Six of these sit on each test rover, twelve a year. Each joins a leg's tube to a round wheel drive.

The datum is the point where the two axes cross, at a right angle:
- The drive is a cylinder 47.97 mm across. It must slide in endwise and come out again for service.
- A dimple in the drive, 4.2 mm across and 1 mm deep, faces 90° away from the tube and sets its position.
- The tube is 22.2 mm across and may end 29 mm from the datum. Its outboard side has two 3.4 mm holes for M3 screws, 37 and 45 mm from the datum. It stays fixed for good, and must be shut against sand.
- The drive's torque peaks at 12 N m.
- The wheel pushes up with 130 N, up to 114 mm to the side of the tube's axis.
- The wheel's edge runs 26 mm outboard of the tube's axis.

A removable drive and a permanent tube ask for two kinds of joint in one block. I mill it from 6061, 30 mm thick, which keeps it 11 mm from the wheel.

The drive sits in a 48 mm bore with a 5 mm wall. A 1.5 mm slit runs out through an ear, where an M4 screw closes it. At 3 kN of screw tension the grip is at least 21 N m (0.15 × 2 × 3,000 × 0.024), against the 12 needed. A set screw enters the dimple, for position only.

The tube goes into a blind socket 22.5 mm across and 24 mm deep, bonded with epoxy. Its floor keeps sand out. The wheel's offset load twists the joint with up to 15 N m, which is 0.8 MPa on the glue (14,800 / 17,800). Two M3 threads on the outboard face take screws that hold the tube in place while the epoxy sets.

CAD program (CadQuery, mm):

```python
"""Motor holder."""

import math
import cadquery as cq

lead_in = 0.5
housing_d = 48
block_t, socket_d, corner_r = 30, 22.5, 6.5
half = block_t / 2
end_socket = (52, 28, (37, 45))
holder_r, ear_x, ear_w, pinch_x, slit_w = 29, -42, 18, -35, 1.5  # the clamp's ear

# the ear and the block, joined to a boss round the origin
ear = cq.Workplane("XY").box(-ear_x, ear_w, block_t, centered=(False, True, True)).translate((ear_x, 0, 0))
ear = ear.edges("|Z and <X").fillet(3)
block = cq.Workplane("XY").box(end_socket[0], block_t, block_t, centered=(False, True, True))
holder = cq.Workplane("XY").circle(holder_r).extrude(half, both=True).union(ear).union(block)

# the cutter's radius in the corners between them
holder = (
    holder.edges("|Z")
    .filter(lambda e: abs(math.hypot(e.Center().x, e.Center().y) - holder_r) < 1e-4)
    .fillet(corner_r)
)

# the motor's bore, with a lead-in
holder = holder.faces(">Z").workplane(origin=(0, 0, 0)).circle(housing_d / 2).cutThruAll()
holder = (
    holder.faces(">Z")
    .edges("%CIRCLE")
    .filter(lambda e: abs(e.radius() - housing_d / 2) < 1e-4)
    .chamfer(lead_in)
)

# the end socket, flat-bottomed with a lead-in, and its cross holes
holder = (
    holder.faces(">X")
    .workplane(origin=(0, 0, 0))
    .hole(socket_d, end_socket[0] - end_socket[1])
    .faces(">X")
    .edges("%CIRCLE")
    .chamfer(lead_in)
)
holder = (
    holder.faces(">Z")
    .workplane(origin=(0, 0, 0))
    .pushPoints([(r, 0) for r in end_socket[2]])
    .hole(3, 4.5)
)

# the pinch screw's clearance and tapped holes, and the tapped hole in the boss
clearance = cq.Workplane("XZ", origin=(pinch_x, ear_w / 2, 0)).circle(4.5 / 2).extrude(ear_w / 2)
pinch_tap = cq.Workplane("XZ", origin=(pinch_x, 0, 0)).circle(4 / 2).extrude(ear_w / 2)
boss_tap = cq.Workplane("XZ", origin=(0, holder_r, 0)).circle(4 / 2).extrude(5.2)
holder = holder.cut(clearance).cut(pinch_tap).cut(boss_tap)

# the clamp's slit
slit = cq.Workplane("XY").box(-ear_x, slit_w, block_t, centered=(False, True, True)).translate((ear_x, 0, 0))
holder = holder.cut(slit)

result = holder
```
